In a burn-in socket, 874 spring probes stand upright in a block of three plates. This is the middle plate: it joins the outer two and steadies the probes' barrels. Positions are in mm from the block's centre.

- Barrels: 0.26 across, 0.5 apart at the closest, within ±11.75 by ±11.25.
- Outer plates: 42 x 28, one above and one below, 3 apart. Each is held to this part by four M1.6 screws; the eight lie at (±15, ±11) and (±15, ±6.5).
- Two steel dowels, 2.5 in diameter, stand fixed in this part at (±18.5, 4) and align all the plates.
- The block sits in a pocket 44.8 x 39.4 with 3 mm corner radii, its ceiling open only over the upper plate. Four M1.6 screws pass through at (±9, ±16.7) and pull the block up against it.
- Idle probes push it up with 70 N. It must insulate.
- 125 °C; 500 a year.

At 500 a year the barrels need some 440,000 holes, so I mould them instead of drilling. Square cells of 0.29 mm leave the barrels 0.03 mm of play and a wall of 0.21 mm at the closest pitch. Filled PEEK flows into that wall, insulates and bears the heat.

Core pins this thin must be short. The plate is 3 mm thick, but over a field of 24.8 x 23.8 mm it is cored out from below, leaving a web of 1.2 mm: about four times the pin's width.

The outline is 44 x 38.6 mm, which clears the pocket by 0.4 mm a side. It reaches 5.3 mm past the outer plates on both long sides, and these margins carry the 70 N to the pocket's ceiling. They also hold the four 1.8 mm clearance holes.

Dowel holes are cored small and reamed to 2.48 mm, a press fit. The eight screw holes are tapped M1.6 right through, so they serve screws from either face.

The part in build123d (millimetres):

```python
"""Spacer."""

from build123d import *
from build123d.topology import SkipClean

DRAFT = 0.5
SIDES = (1, -1)


def four(x, y):
    return [(x, y), (-x, y), (-x, -y), (x, -y)]


def row(count, pitch):
    return [round((i - (count - 1) / 2) * pitch, 3) for i in range(count)]


BALL_PITCH = 0.5
ROW_PITCH = 1.25
CORE_BALLS = [(x, y) for y in row(9, 0.8) for x in row(11, 0.65)]
SIDE_BALLS = [(s * (7.15 + u), v) for s in SIDES for v in row(7, ROW_PITCH) for u in row(10, 0.7)]
END_BALLS = [(v, s * (7.2 + u)) for s in SIDES for v in row(5, ROW_PITCH) for u in row(9, 0.7)]
CORNER_BALLS = [p for i, u in enumerate(row(11, 0.65)) for j, v in enumerate(row(9, 0.65)) if (i + j) % 2 == 0
                for p in four(7 + u, 7.3 + v)]
EDGE_BALLS = [(s * x, y) for x, count in ((11.75, 43), (11, 43)) for s in SIDES for y in row(count, BALL_PITCH)]
EDGE_BALLS += [(x, s * y) for y, count in ((10.5, 41), (11.25, 46)) for s in SIDES for x in row(count, BALL_PITCH)]
CELLS = CORE_BALLS + SIDE_BALLS + END_BALLS + CORNER_BALLS + EDGE_BALLS
EDGE_BALLS.remove((-11.25, -11.25))  # the index corner has no ball
BARREL_CELL = 0.29
FIELD = (24.8, 23.8)
WEB_T = 1.2
SPACER = (44, 38.6)
GUIDE_T = 3
DOWEL_CORE = 2.3
DOWEL_PRESS = 2.48
SOCKET_DOWELS = [(s * 18.5, 4) for s in SIDES]  # off centre, so that the socket fits one way
PLATE_SCREWS = four(15, 11) + four(-15, 6.5)  # from above and from below by turns
BLOCK_SCREWS = four(9, 16.7)
SMALL_HOLE = 1.8


def cells(places, *steps):
    """The room that a square core pin leaves at each place; steps are its (height, width)."""
    half = [(width / 2, z) for z, width in steps]
    with BuildPart() as cell:
        for plane, mode in ((Plane.XZ, Mode.ADD), (Plane.YZ, Mode.INTERSECT)):
            with BuildSketch(plane):
                Polygon(*half, *[(-x, z) for x, z in reversed(half)], align=None)
            extrude(amount=BALL_PITCH, both=True, mode=mode)
    return [Pos(x, y) * cell.solid() for x, y in places]


def spacer_cells():
    return cells(CELLS, (GUIDE_T - WEB_T, BARREL_CELL), (GUIDE_T, BARREL_CELL))


def pierced(blank, field):
    with SkipClean():  # there are no faces to merge
        return blank - field


def field_hollow(floor):
    with BuildPart() as hollow:
        with BuildSketch():
            RectangleRounded(*FIELD, 0.8)
        extrude(amount=GUIDE_T - floor, taper=DRAFT)
        fillet(hollow.edges().group_by(Axis.Z)[-1], 0.4)
    return hollow.part


def spacer_blank(drilled=True):
    hollow = field_hollow(WEB_T)
    with BuildPart() as spacer:
        with BuildSketch():
            RectangleRounded(*SPACER, 3)
        extrude(amount=GUIDE_T, taper=DRAFT)
        add(hollow, mode=Mode.SUBTRACT)
        with Locations(SOCKET_DOWELS):
            Hole((DOWEL_PRESS if drilled else DOWEL_CORE) / 2)
        with Locations(BLOCK_SCREWS):
            Hole(SMALL_HOLE / 2)
        if drilled:
            with Locations(PLATE_SCREWS):
                Hole(1.6 / 2)  # M1.6
    return spacer.part


result = pierced(spacer_blank(), spacer_cells())
```
